Two main breakers sit side by side in a panel board, with the pedestal of their interlock between them. Design their common plate.

Origin: the cabinet's centre line, at the breakers' mid-height.

- Uprights: 25 wide, centred at ±99, with M5 studs 94 above and below.
- Breakers: 75 x 165, 30 N together, each on two M4 screws at x ±58, 63 above and below. The customer fits them from the front, when nobody can reach behind the plate.
- Pedestal: feet 38 wide with 5.5 mm holes on the centre line, 67 above and 65 below.

A hand forcing a blocked breaker pushes up or down with 100 N, 115 in front of the plate. That is 11.5 N m, or 87 N in and out at the pedestal's feet.

The cabinet's back is 11 behind the uprights' front face, with 173 free between them. Earth the plate. 1,000 a year.

The breakers' threads must be in the plate itself, because its back is out of reach on site. Sheet of 2 mm holds less than three turns of M4. I draw collars 1.7 deep behind the four holes, which gives 3.7 mm of thread, or five turns. A turret punch cuts the outline and makes and taps the collars in one set-up; then two flanges are bent.

The plate is 2 mm S235, 218 x 208, powder coated with its M4 threads plugged. A pedestal foot pulls with 87 N midway between studs 198 apart, up to 87 x 0.198 / 4 = 4.3 N m. The flanges run along the top and bottom edges, within 40 of the feet, and stiffen the plate there. They are 11 deep, 2 clear of the cabinet's back, and 170 long, 1.5 clear of each upright.

Two 5 mm holes take press-in M5 studs for the pedestal. Four 5.5 mm holes fit the uprights' studs. The powder is masked round these holes, and serrated nuts on the studs earth the plate.

CAD program (CadQuery, mm):

```python
"""Main plate. Carries the two main breakers, each on two M4 screws, and the pedestal between them."""

import math

import cadquery as cq

DECK_THICK, DECK_BEND = 2, 2  # thickness and inside bend radius
UPRIGHT_X = 99
DECK_FOLD = DECK_THICK + DECK_BEND
DECK_WIDTH, DECK_FLANGE, DECK_FLANGE_LENGTH = 218, 11, 170
MAIN_Z, MAIN_LENGTH, MAIN_STUD_PITCH = 728, 208, 188
MCCB_X = 58
MCCB_THREAD = 4
MCCB_SCREW_PITCH = 126
COLLAR = 1.7  # drawn M4 collars behind the main plate
PEDESTAL_Z = 729
PEDESTAL_STUD_PITCH = 132
CLEAR = {3: 3.4, 5: 5.5, 6: 6.6}
CLINCH_STUD_D = 5
SIDES = (-1, 1)


def flange(heel, inward, up, length, leg, thick, radius):
    """A square flange with its bend. heel: the middle of its outside corner; inward: toward the sheet that carries it."""
    outside = radius + thick
    outer_mid = outside - outside * math.sqrt(0.5)
    inner_mid = outside - radius * math.sqrt(0.5)
    section = cq.Plane(origin=heel, xDir=inward, normal=cq.Vector(inward).cross(cq.Vector(up)))
    return (
        cq.Workplane(section)
        .moveTo(outside, 0)
        .threePointArc((outer_mid, outer_mid), (0, outside))
        .lineTo(0, leg)
        .lineTo(thick, leg)
        .lineTo(thick, outside)
        .threePointArc((inner_mid, inner_mid), (outside, thick))
        .close()
        .extrude(length / 2, both=True)
    )


PEDESTAL_STUD_ZS = [PEDESTAL_Z + e * PEDESTAL_STUD_PITCH / 2 for e in SIDES]


def deck(length, stud_pitch):
    """A plate across the uprights, stiffened by two flanges that drop between them."""
    plate = (
        cq.Workplane("XY")
        .rect(DECK_WIDTH, length)
        .extrude(DECK_THICK)
        .rarray(1, length, 1, 2)
        .rect(DECK_FLANGE_LENGTH, 2 * DECK_FOLD)
        .cutThruAll()
        .rarray(DECK_FLANGE_LENGTH + DECK_THICK, length, 2, 2)  # bend reliefs
        .rect(DECK_THICK, 2 * DECK_FOLD + DECK_THICK)
        .cutThruAll()
        .rarray(2 * UPRIGHT_X, stud_pitch, 2, 2)
        .circle(CLEAR[5] / 2)
        .cutThruAll()
    )
    for e in SIDES:
        plate = plate.union(
            flange((0, e * length / 2, DECK_THICK), (0, -e, 0), (0, 0, -1), DECK_FLANGE_LENGTH, DECK_FLANGE, DECK_THICK, DECK_BEND)
        )
    return plate


collars = (
    cq.Workplane("XY")
    .rarray(2 * MCCB_X, MCCB_SCREW_PITCH, 2, 2)
    .circle((MCCB_THREAD + DECK_THICK) / 2)
    .extrude(-COLLAR)
)

plate = (
    deck(MAIN_LENGTH, MAIN_STUD_PITCH)
    .union(collars)
    .rarray(2 * MCCB_X, MCCB_SCREW_PITCH, 2, 2)
    .circle(MCCB_THREAD / 2)
    .cutThruAll()
    .pushPoints([(0, z - MAIN_Z) for z in PEDESTAL_STUD_ZS])
    .circle(CLINCH_STUD_D / 2)
    .cutThruAll()
)

result = plate
```
